A small ABS water tank in a toy's head needs a permanent, watertight top with a filler, 50,000 a year. Taking the middle of the tank's rim as datum, the mouth is 36 x 12 mm outside with 1.5 mm walls and 2 mm corners; the floor of a funnel hangs above it from 4.3 to 5.8 mm, with an 11.7 mm hole over the datum, and a foam ring 13 x 21 x 4 mm, squeezed to 2.8 mm, has to seal the lid to that floor. A silicone plug, 8.6 mm across before it is pressed in, closes the filler, water should run in level with the funnel's floor, and a child's finger will push down on the funnel.

Nobody needs to open this tank, so the lid is welded on by ultrasound, which takes no gasket and no screws. It is ABS like the tank, because the two must melt together. A ridge 0.4 mm high runs round the underside over the middle of the rim, and melts first. Two spigots, 1.2 mm deep with 0.2 mm of play, set the lid before welding.

The plate is 1.5 mm thick. Round the filler it widens to a 21 mm disc, past the tank's sides, because the foam ring needs a full seat. That puts the seat 2.8 mm under the funnel, as the foam asks.

A 13 mm step centres the ring. It ends 0.4 mm below the funnel's floor, so a pushing finger lands the funnel on plastic and can't crush the foam further. Above it the filler, 10.6 mm outside, ends flush with the funnel's floor at 5.8 mm. Its bore is 8.2 mm, which squeezes the plug by 0.4 mm, and it widens downward to leave the core.

CAD program (OpenSCAD, mm):

```openscad
/* Tank lid. Two spigots set it in the tank. The ridge round its underside is the energy director, which melts into the tank's rim.
Y is up and Z runs along the tank's long side; the middle of the tank's rim lies at (9, 54, 0). */

$fn = 96;
eps = 0.01;

DRAFT = 0.6;  // ribs, bosses and bores
PLAY = 0.2;

TANK = [3, 15, -11.5, 54];
TANK_HALF = 18;
TANK_WALL = 1.5;
FILLER_AT = 9;
TANK_TOP = TANK[3] + TANK_WALL;
FILLER_D = 10.6;
FILLER_BORE = 8.2;
FILLER_STEP_D = 13;
FOAM_D = 21;
FOAM_T = 4;
FOAM_SQUEEZE = 1.2;
FUNNEL_WALL = 1.5;
FUNNEL_LOW = TANK_TOP + FOAM_T - FOAM_SQUEEZE;
FILLER_TOP = FUNNEL_LOW + FUNNEL_WALL;
WELD_RIDGE = 0.4;

front = TANK[0];
back = TANK[1];
high = TANK[3];
plan = [-TANK_HALF, TANK_HALF, front, back, 2];  // x0, x1, y0, y1, corner radius
at = [0, FILLER_AT];
inner = TANK_WALL + PLAY;

// A round of diameter d at z0, narrowing by the draft toward z1.
module peg(at, d, z0, z1, draft = 0) {
    h = abs(z1 - z0);
    translate([at[0], at[1], z0])
        rotate([z1 < z0 ? 180 : 0, 0, 0])
            cylinder(h = h, r1 = d / 2, r2 = d / 2 - h * tan(draft));
}

// A rounded rectangle drawn from z0 to z1, narrowing by the draft as it goes.
module slab(rect, z0, z1, draft = 0, inset = 0) {
    r = rect[4];
    hull()
        for (x = [rect[0] + r, rect[1] - r], y = [rect[2] + r, rect[3] - r])
            peg([x, y], 2 * (r - inset), z0, z1, draft);
}

// What is drawn in the plan, (across, aft), set on the tank's axis.
module upright() {
    rotate([-90, -90, 0]) children();
}

module ridge() {
    difference() {
        slab(plan, high, high - WELD_RIDGE, 30, TANK_WALL / 2 - WELD_RIDGE * 0.7);
        slab(plan, high + eps, high - WELD_RIDGE - eps, -30,
             TANK_WALL / 2 + WELD_RIDGE * 0.7 + eps * tan(30));
    }
}

module spigots() {
    for (side = [0, 1])
        mirror([side, 0, 0])
            slab([FILLER_D / 2, TANK_HALF - inner, front + inner, back - inner, 1],
                 high, high - 1.2, 5);
}

module neck() {
    peg(at, FOAM_D, high, TANK_TOP);
    peg(at, FILLER_STEP_D, high, FUNNEL_LOW - 0.4, DRAFT);
    peg(at, FILLER_D, high, FILLER_TOP, DRAFT);
}

upright()
    difference() {
        union() {
            slab(plan, high, TANK_TOP);
            ridge();
            spigots();
            neck();
        }
        peg(at, FILLER_BORE, FILLER_TOP + 0.1, high - 0.1, -DRAFT);
    }
```
